- Free-running wheel that turns a robot's track at its front and top corners; 800 a year.
- Datum: the wheel's middle, on its axis.
- Acetal track shoes roll on it on ribs 14 to 15.6 and 29.9 to 31.5 mm from the middle, at a radius of 27.
- The chain runs in the middle, with its links' middles at the same radius: pitch 9.525, rollers 6.35 across, 5.72 between inner plates. Plates reach 4.1 inward; one link has a pin end 7.3 from the middle.
- Axle: 8 mm, with a shoulder 9 long in the middle and a 608 bearing (8 x 22 x 7) against each side of it.
- Side plates stand 34.5 from the middle. At the top corner the tensioner's shields stand inside them, 32 from the middle.
- Load: up to 230 N radial, from 82 N in both runs of the chain and the robot's 118 N on one wheel. About 160 rpm, dust, no lubrication.

The shoes need two plain drums, and the chain a waist between them. I turn the wheel from acetal rod: it needs no grease, and 800 a year don't call for a mould. The shoes are acetal too, a pair that squeaks and wears where it slides, but they roll on the drums and hardly slide.

The drums are 54 across, and the wheel is 62 wide, which leaves 1 mm a side to the shields. With 0.8 mm chamfers it carries the inner ribs fully, the outer ones just at its edge. The waist is 16.6 wide and 41 across. The chain's plates come down to 45.8, so they clear it by 2.4 mm.

A rib 5 wide and 48.3 across stands in the waist. It fits between the inner plates with 0.36 mm a side and keeps the chain in line. Its top stays 0.09 mm under the rollers, so the shoes carry the load, not the chain.

Both bearings sit near the middle, 0.09 mm tight in the acetal. Cups 47 across and 19.5 deep take out the rest, and leave 3.5 mm drums on 3.2 mm webs.

The model, in build123d:

```python
"""Idler."""

import functools
from build123d import *

BEARINGS = {"608": (8, 22, 7), "6801": (12, 21, 5), "6804": (20, 32, 7)}  # ISO 15: bore, outside, width
LEAD_IN = 0.4
RING_PRESS = 0.012
ACETAL_PRESS = 0.09


def seat(name, press=RING_PRESS):
    """Bore and depth that hold a bearing's outer ring. Shafts are nominal: an ISO 492 bore is up to 0.008 under, a light press."""
    return BEARINGS[name][1] - press, BEARINGS[name][2]


ROLLER_W = 62
WAIST_W = 16.6
CUP_D = 53
CUP_DEPTH = 19.5
IDLER_D, IDLER_CUP_D, IDLER_WAIST_D, IDLER_RIB_D, IDLER_RIB_W = 54, 47, 41, 48.3, 5
DRUM_W = (ROLLER_W - WAIST_W) / 2
AXLE_SHOULDER_L = ROLLER_W - 2 * CUP_DEPTH - 2 * BEARINGS["608"][2]


def turned_outline(outside, inside=(), z=0, edge=LEAD_IN):
    """Half section (r, z) from steps (diameter, length), counted up from z; outer corners are chamfered, but not beside narrow grooves."""
    walls = []
    for steps in (outside, inside or [(0, sum(length for _, length in outside))]):
        walls.append([])
        at = z
        for d, length in steps:
            walls[-1] += [Vector(d / 2, at), Vector(d / 2, at + length)]
            at += length
    ring, points = walls[0] + walls[1][::-1], []
    for a, b, c in zip(ring[-1:] + ring[:-1], ring, ring[1:] + ring[:1]):
        sharp = (b - a).cross(c - b).Z > 0 and b.X > 0 and min((b - a).length, (c - b).length) >= 2 * edge
        points += [b + (a - b).normalized() * edge, b + (c - b).normalized() * edge] if sharp else [b]
    return [(p.X, p.Y) for p in points]


def turn(outline):
    with BuildSketch(Plane.XZ) as section:
        Polygon(*outline, align=None)
    revolve(section.sketch, Axis.Z)


ROLLER_CORE = [seat("608", ACETAL_PRESS), (18, AXLE_SHOULDER_L), seat("608", ACETAL_PRESS)]
ROLLER_INSIDE, IDLER_INSIDE = [[(d, CUP_DEPTH), *ROLLER_CORE, (d, CUP_DEPTH)] for d in (CUP_D, IDLER_CUP_D)]
IDLER_GROOVE_W = (WAIST_W - IDLER_RIB_W) / 2
IDLER = turned_outline([(IDLER_D, DRUM_W), (IDLER_WAIST_D, IDLER_GROOVE_W), (IDLER_RIB_D, IDLER_RIB_W), (IDLER_WAIST_D, IDLER_GROOVE_W), (IDLER_D, DRUM_W)], IDLER_INSIDE, -ROLLER_W / 2, 0.8)


@functools.cache
def make_idler():
    """The rib in its waist guides the chain."""
    with BuildPart() as idler:
        turn(IDLER)
    return idler.part


result = make_idler()
```
